- This pin joins the foot of a leg exoskeleton to its strut, through the ball of a rod end.
- Measured along the pin from the boot-side face of the ankle post: first cheek 0 to 4.95 mm, ball 22 mm wide in a gap of 22.1 mm, second cheek 27.05 to 32 mm. All bores are 8 mm.
- The ball must be clamped between the cheeks, so that all movement happens in the rod end.
- The outer end is closed by a washer, 13.5 mm across and 3.3 mm thick, with a countersunk M5 × 12 screw.
- On the boot side nothing may stand more than 2 mm proud.
- Load, square to the pin: 300 N at every step, 700 N in a proof test.
- Rain and mud.
- Yearly need: 200.

The pin is round, small and wet, so it is turned from 303 stainless. The shank is 7.98 mm for the 8 mm bores. Under its head it is 31.4 mm long, 0.6 mm less than the post, so the screw pulls head and washer onto the cheeks and clamps the ball instead of bottoming on the pin.

The head is 13.5 mm across and only 1.5 mm thick, within the 2 mm allowed beside the boot. A 4.2 mm bore runs right through. It is the core for 12 mm of M5 thread at one end and the pilot for a 4 mm hexagon socket in the head, which holds the pin while the screw is turned.

With 700 N spread over the ball and the cheeks' middles 27 mm apart, the pin bends with 2.8 N m. The bored section has 46 mm³, so the stress is about 60 MPa. Half-millimetre chamfers lead it in.

The model, in build123d:

```python
"""Ankle pin. z runs outward from the head's face beside the boot; the post's boot-side face, the brief's datum, is at z = 1.5."""

from build123d import *

SIDES = (-1, 1)
LEAD = 0.5
PITCH = {3: 0.5, 4: 0.7, 5: 0.8, 6: 1, 8: 1.25}
COLLAR_D = 13.5
AXLE_HEAD = 1.5
AXLE_TAP = 12
KEYED_HEAD_D = 16
AXLE_SOCKET = (4, 4)
AXLE_DRAW = 0.6
ANKLE_PIN_D = 8
POST_W = 32
Z = Vector(0, 0, 1)
UP = (Align.CENTER, Align.CENTER, Align.MIN)


def facing(at, way):
    """The place at a point whose z points that way."""
    return Plane(origin=at, z_dir=way).location


def turned(*outline):
    """A solid of revolution about z, from (radius, z) corners."""
    with BuildPart() as part:
        with BuildSketch(Plane.XZ):
            Polygon(*outline, align=None)
        revolve(axis=Axis.Z)
    return part.part


def hole(at, way, d, depth, lead=0, lead_out=0):
    """Cuts a hole from a point into the piece being built, with chamfers at its mouths."""
    mouth = [(d / 2 + lead, 0), (d / 2, lead)] if lead else [(d / 2, 0)]
    far = [(d / 2, depth - lead_out), (d / 2 + lead_out, depth)] if lead_out else [(d / 2, depth)]
    add(facing(at, way) * turned((0, 0), *mouth, *far, (0, depth)), mode=Mode.SUBTRACT)


def tap_drill(d, thread):
    """Diameter and depth of the drill for a blind thread."""
    return round(d - PITCH[d] + 0.01, 1), thread + 3 * PITCH[d]


def shaft(*steps):
    """The outline of a shaft from z = 0 upward, through (diameter, end) steps, with a lead-in at both ends."""
    corners, z = [], 0
    for d, end in steps:
        corners += [(d / 2, z), (d / 2, end)]
        z = end
    (r0, z0), (r1, z1) = corners[0], corners[-1]
    return [(r0 - LEAD, z0), (r0, z0 + LEAD), *corners[1:-1], (r1, z1 - LEAD), (r1 - LEAD, z1)]


def ring(outline, bore):
    """A turned piece with a plain bore."""
    return turned((bore / 2, outline[0][1]), *outline, (bore / 2, outline[-1][1]))


def axle_outline(head, d, length):
    return shaft((head, AXLE_HEAD), (d, AXLE_HEAD + length))


ANKLE_PIN = axle_outline(COLLAR_D, ANKLE_PIN_D - 0.02, POST_W - AXLE_DRAW)
AXLE_BORE = tap_drill(5, 0)[0]  # right through: the thread's core at one end and the socket's pilot at the other


def is_keyed(outline):
    return outline[1][0] > COLLAR_D / 2


def socket(top, key, depth):
    with BuildSketch(Plane.XY.offset(top)) as sketch:
        RegularPolygon(key / 2, 6, major_radius=False)
    extrude(sketch.sketch, amount=-depth, mode=Mode.SUBTRACT)


outline = ANKLE_PIN

with BuildPart() as part:
    add(ring(outline, AXLE_BORE))
    hole((0, 0, outline[-1][1]), -Z, 5, AXLE_TAP)
    socket(AXLE_SOCKET[1], *AXLE_SOCKET)
    if is_keyed(outline):
        with Locations(*[(0, s * COLLAR_D, 0) for s in SIDES]):
            Box(KEYED_HEAD_D, COLLAR_D, AXLE_HEAD, align=UP, mode=Mode.SUBTRACT)

result = part.part
```
